The powered lid of a delivery robot turns about this shaft. Measure along it from its middle.
- It runs in two flanged plastic bushes, 10 mm bore, from 41 to 45 mm on each side. The lid swings 95 degrees, many times a day, without oiling.
- Two lid arms, 12 mm wide, sit at −51.2 and +51.2 mm. A switch cam sits at −34.5 and a stop arm at −4 mm. All have 10 mm bores and 4 mm cross holes, in line with each other, and must not slip or turn.
- Cam and stop are threaded on as the shaft slides in from one end.
- Worst case: someone leans on the open lid. 29.5 N m goes from the lid arms to the stop; assume that one arm takes it all. The stop pushes the shaft sideways with 690 N, square to its cross hole.
- 300 a year.

Cross holes in a thin shaft decide this part. At the stop's 4 mm hole a 10 mm shaft keeps about 127 mm³ against torsion, so 29.5 N m from one arm gives 232 MPa of shear. The stop's 690 N bends it at the same place by 14.6 N m; since the hole lies across the push, 86 mm³ remain and add 170 MPa. Together that is about 440 MPa. Mild steel would yield, so I use 42CrMo4, bought quenched and tempered, and need no hardening afterwards.

The diameter is 9.95 mm from end to end, ground, which gives the bushes 0.05 mm of play and a smooth surface to run on dry. Without a shoulder, cam and stop slip on as the shaft goes in.

It is 114.4 mm long, flush with the outer faces of the lid arms. Four 4 mm holes at −51.2, −34.5, −4 and 51.2 mm are drilled in one direction, in one clamping. Chamfers of 0.5 mm lead it through the bushes.

The model, in FreeCAD:

```python
"""Hinge shaft."""

import FreeCAD as App
import Part
from FreeCAD import Vector

LEAD_IN = 0.5
NECK_X = 51.2
NECK_T = 12
SHAFT_D, SHAFT_PLAY, PIN_D = 10, 0.05, 4
ARM_X = -4
CAM_X = -34.5
SHAFT_L, SHAFT_PINS = 2 * NECK_X + NECK_T, (-NECK_X, CAM_X, ARM_X, NECK_X)

shaft = Part.makeCylinder((SHAFT_D - SHAFT_PLAY) / 2, SHAFT_L, Vector(0, 0, -SHAFT_L / 2))
shaft = shaft.makeChamfer(LEAD_IN, [e for e in shaft.Edges if isinstance(e.Curve, Part.Circle)])
for z in SHAFT_PINS:
    pin = Part.makeCylinder(PIN_D / 2, 2 * SHAFT_D, Vector(-SHAFT_D, 0, z), Vector(1, 0, 0))
    shaft = shaft.cut(pin)

result = shaft
Part.show(result)
```
